Freshly moulded plastic parts, glossy and at up to 80 °C, must be held without a mark by a three-jaw gripper. This piece is the soft face between jaw and part. Two sit side by side on each jaw, which is a flat metal plate 15 mm wide and 3.5 mm thick with free space behind it.

Measured from the middle of the pad's back, the jaw has two 2.6 mm holes on the pad's centre line, 4.5 mm above and below. The gripping face must stand 2.5 mm off the jaw and cover 18 mm of its height. The parts are round, 44 to 53 mm across and up to 0.15 kg; one jaw presses with up to 8 N. Operators change worn pads at the machine with bare hands. At six per gripper that makes 6,000 a year.

Heat and gloss point to silicone, and pads that fasten themselves need no glue or screws. Each is compression moulded with two pegs on its back. The tool splits along the pegs, which frees their collars without stretching them.

A peg is 2.5 mm thick with a 3.8 mm collar that squeezes through the 2.6 mm hole and springs out behind the jaw. The neck is 3.3 mm long for a 3.5 mm jaw, so it stays stretched and draws the pad flat. The peg runs on to 18 mm as a tail to pull by with bare hands. The collar's ramp ends 4.4 mm from the pad's back, so while the collar is still in front of the hole 18 − 4.4 − 3.5 = 10.1 mm shows behind the jaw for the fingers to hold. A 9.3 mm peg would show only 1.4 mm. The spare can be snipped off behind the collar once the pad sits.

The pad is 7.5 × 18 mm, half a jaw wide, and 2.2 mm thick. Studs 0.3 mm high, in 5 columns and 11 rows, bring the face to 2.5 mm. Air passes between them, so a glossy part is not held by suction when the jaws open. A round part bears mainly on the column nearest the jaw's middle, and that will wear first.

CAD program (FreeCAD, mm):

```python
"""Pad."""

import math

import FreeCAD as App
import Part
from FreeCAD import Vector

PAD_W, PAD_H, PAD_T, PAD_CORNER, PAD_EDGE = 7.5, 18, 2.2, 0.8, 0.45
STUD_D, STUD_H, STUD_COLUMNS, STUD_ROWS, STUD_ACROSS, STUD_ALONG = 0.9, 0.3, 5, 11, 1.4, 1.55
PEG_D, PEG_L, PEG_PITCH, PEG_TIP = 2.5, 18, 9, 0.6  # long enough for bare fingers to pull behind the jaw
COLLAR_D, COLLAR_LAND, COLLAR_RAMP, PEG_BLEND = 3.8, 0.4, 0.5, 0.25
PEG_STRETCH = 0.2  # the neck is this much shorter than the jaw is thick, and draws the pad tight
JAW_OVER_PAD = 6
JAW_T = JAW_OVER_PAD - PAD_T - STUD_H

stud_r = (STUD_D**2 / 4 + STUD_H**2) / (2 * STUD_H)
pad = Part.makeBox(PAD_W, PAD_H, PAD_T, Vector(-PAD_W / 2, -PAD_H / 2, 0))
pad = pad.makeFillet(PAD_CORNER, [e for e in pad.Edges if abs(e.CenterOfMass.z - PAD_T / 2) < 0.01])
pad = pad.makeFillet(PAD_EDGE, [e for e in pad.Edges if e.CenterOfMass.z > PAD_T - 0.01])

studs = []
for column in range(STUD_COLUMNS):
    for row in range(STUD_ROWS):
        x = (column - (STUD_COLUMNS - 1) / 2) * STUD_ACROSS
        y = (row - (STUD_ROWS - 1) / 2) * STUD_ALONG
        studs.append(Part.makeSphere(stud_r, Vector(x, y, PAD_T + STUD_H - stud_r)))

points = [Vector(x, 0, z) for x, z in (
    (0, PAD_T / 2), (0, -PEG_L), (PEG_D / 2 - PEG_TIP, -PEG_L), (PEG_D / 2, PEG_TIP - PEG_L),
    (PEG_D / 2, -JAW_T - COLLAR_LAND - COLLAR_RAMP), (COLLAR_D / 2, -JAW_T - COLLAR_LAND),
    (COLLAR_D / 2, PEG_STRETCH - JAW_T), (PEG_D / 2, PEG_STRETCH - JAW_T), (PEG_D / 2, 0),
    (COLLAR_D / 2, 0), (COLLAR_D / 2, PAD_T / 2))]

# round every corner outside the pad; the last two are buried in it
edges = []
end = points[1]
for before, corner, after in zip(points[1:], points[2:-2], points[3:]):
    back = (before - corner).normalize()
    ahead = (after - corner).normalize()
    half = back.getAngle(ahead) / 2
    setback = PEG_BLEND / math.tan(half)
    arc_start = corner + back * setback
    arc_middle = corner + (back + ahead).normalize() * (PEG_BLEND / math.sin(half) - PEG_BLEND)
    arc_end = corner + ahead * setback
    edges.append(Part.LineSegment(end, arc_start).toShape())
    edges.append(Part.Arc(arc_start, arc_middle, arc_end).toShape())
    end = arc_end
edges += Part.makePolygon([end, points[-2], points[-1], points[0], points[1]]).Edges
peg = Part.Face(Part.Wire(edges)).revolve(Vector(0, 0, 0), Vector(0, 0, 1), 360)

# each peg is pulled until its collar springs out behind the jaw
pegs = [peg.translated(Vector(0, y, 0)) for y in (-PEG_PITCH / 2, PEG_PITCH / 2)]

result = pad.fuse(studs + pegs).removeSplitter()
Part.show(result)
```
